This plate joins four bearing blocks into a carriage and carries one end of a gantry's bridge. Two per robot, 600 a year. Datum: middle of the underside, y along the travel.

- Blocks: 25 x 29 mm, outer faces at x ±36.5, centred at y ±35.5. Keys of 24 x 5.96 x 1.2 mm lie along y at x ±20. M6 threads at x ±30, y ±27.5 and ±43.5.
- Belt clamps 20 mm wide slide along the middle, 2.5 mm above the datum. A central anchor between them has one M5 thread.
- The bridge rail covers y ±20. Its brackets use M4 screws at x ±10.75, y ±34.5.
- A motor hanging 6.7 mm below the rail must pass a housing 4.5 mm above the datum.
- End guards, 16 x 3 mm, reach 12 mm up, flush with the ends; M3 screw 7 mm up.
- Four spare M4 threads for a cable chain holder.

Load: about 160 N down.

The motor sets the thickness: it needs more than 6.7 + 4.5 = 11.2 mm. I take 14.5 mm, which leaves 3.3 mm of clearance. The outline, 73 x 100 mm, follows the blocks.

The plate is milled from 6061-T6 from both sides and on both ends, then anodised. Underneath are four keyways, 6 mm wide and 1.5 mm deep. They fix the gauge of the tracks, so the screws only clamp. A channel of 20.4 x 2.5 mm guides the belt clamps with 0.2 mm a side.

The eight M6 screws have counterbores 7 mm deep, which sink their heads and leave 7.5 mm of plate under them. All eight lie outside the rail's 40 mm. The anchor's M5 screw lies under the rail, so its head is sunk in a 6 mm counterbore.

The brackets' four M4 threads go right through. The spare ones, at x ±12.5, y ±45, are 7 mm deep. Each end has a 3 mm recess with an M3 thread for its guard.

The model, in FreeCAD:

```python
"""Carriage plate."""

import FreeCAD as App
import Part
from FreeCAD import Vector

RAIL_W = 40
TRACK_X = 20
PLATE_L = 100
PLATE_W = 73
X_PLATE_T = 14.5
BLOCK_L = 29
BLOCK_Y = (PLATE_L - BLOCK_L) / 2
HOLE_X, HOLE_STEP = 30, 16                      # M6; the outer four lie on 87 x 60
KEY_W = 6
KEYWAY_L, KEYWAY_D = 24.6, 1.5                  # in the plates
CHANNEL_W, CHANNEL_D = 20.4, 2.5                # guides the belt clamps
ANCHOR_SINK = 6
X_SCREW_SINK = 7
GUARD_W = 16
GUARD_T = 3
GUARD_R = 3
GUARD_TOP = 12
GUARD_PLAY, GUARD_SCREW, GUARD_DEPTH = 0.2, 7, 7
SPARE_X, SPARE_Y, SPARE_DEPTH = 12.5, 45, 7     # M4 for the holder of an energy chain
ANGLE_X = 10.75
ANGLE_SCREW = 14.5
CLEAR = {3: 3.4, 4: 4.5, 5: 5.5, 6: 6.6}        # clearance holes
CORE = {3: 2.5, 4: 3.3, 5: 4.2, 6: 5}           # tap drills
RUN_OUT = 3                                     # of a blind hole beyond its thread
SINK = {3: 6, 5: 9.5, 6: 11}                    # counterbores
SIDES = (-1, 1)
DOWN = Vector(0, 0, -1)
THROUGH = X_PLATE_T + 1


def pairs(x, y):
    return [(i * x, j * y) for j in SIDES for i in SIDES]


INNER_HOLES = pairs(HOLE_X, BLOCK_Y - HOLE_STEP / 2)
OUTER_HOLES = pairs(HOLE_X, BLOCK_Y + HOLE_STEP / 2)
ANGLE_HOLES = pairs(ANGLE_X, RAIL_W / 2 + ANGLE_SCREW)
SPARE_HOLES = pairs(SPARE_X, SPARE_Y)
KEYWAYS = pairs(TRACK_X, BLOCK_Y)


def keyway(x, y):
    """A slot along y with round ends."""
    r = KEY_W / 2
    h = KEYWAY_L / 2 - r
    a, b = Vector(x + r, y - h, 0), Vector(x + r, y + h, 0)
    c, d = Vector(x - r, y + h, 0), Vector(x - r, y - h, 0)
    wire = Part.Wire([
        Part.LineSegment(a, b).toShape(),
        Part.Arc(b, Vector(x, y + h + r, 0), c).toShape(),
        Part.LineSegment(c, d).toShape(),
        Part.Arc(d, Vector(x, y - h - r, 0), a).toShape(),
    ])
    return Part.Face(wire).extrude(Vector(0, 0, KEYWAY_D))


def carriage_blank(thickness):
    """A plate with the channel for the belt clamps and a keyway for each block."""
    plate = Part.makeBox(PLATE_W, PLATE_L, thickness, Vector(-PLATE_W / 2, -PLATE_L / 2, 0))
    channel = Part.makeBox(CHANNEL_W, PLATE_L, CHANNEL_D, Vector(-CHANNEL_W / 2, -PLATE_L / 2, 0))
    return plate.cut([channel] + [keyway(x, y) for x, y in KEYWAYS])


def stepped_hole(point, direction, r, depth, core_r, core_depth):
    """A wide bore and a narrower, deeper one from the same point."""
    wide = Part.makeCylinder(r, depth, point, direction)
    return wide.fuse(Part.makeCylinder(core_r, core_depth, point, direction))


blank = carriage_blank(X_PLATE_T)

cuts = [stepped_hole(Vector(0, 0, X_PLATE_T), DOWN,
                     SINK[5] / 2, ANCHOR_SINK, CLEAR[5] / 2, THROUGH)]              # for the anchor
for x, y in INNER_HOLES + OUTER_HOLES:
    cuts.append(stepped_hole(Vector(x, y, X_PLATE_T), DOWN,
                             SINK[6] / 2, X_SCREW_SINK, CLEAR[6] / 2, THROUGH))
for x, y in ANGLE_HOLES:
    cuts.append(Part.makeCylinder(4 / 2, THROUGH, Vector(x, y, X_PLATE_T), DOWN))
for x, y in SPARE_HOLES:
    cuts.append(stepped_hole(Vector(x, y, X_PLATE_T), DOWN,
                             4 / 2, SPARE_DEPTH, CORE[4] / 2, SPARE_DEPTH + RUN_OUT))

# recess for a guard
recess_w = GUARD_W + 2 * GUARD_PLAY
recess_top = GUARD_TOP + GUARD_PLAY
recess = Part.makeBox(recess_w, GUARD_T, recess_top, Vector(-recess_w / 2, -PLATE_L / 2, 0))
corners = [e for e in recess.Edges
           if e.CenterOfMass.z > recess_top - 0.01 and abs(e.CenterOfMass.x) > 1]
recess = recess.makeFillet(GUARD_R + GUARD_PLAY, corners)
guard_hole = stepped_hole(Vector(0, -PLATE_L / 2 + GUARD_T, GUARD_SCREW), Vector(0, 1, 0),
                          3 / 2, GUARD_DEPTH, CORE[3] / 2, GUARD_DEPTH + RUN_OUT)
guard = recess.fuse(guard_hole)
for turn in (0, 180):
    cuts.append(guard.rotated(Vector(0, 0, 0), Vector(0, 0, 1), turn))

result = blank.cut(cuts).removeSplitter()
Part.show(result)
```
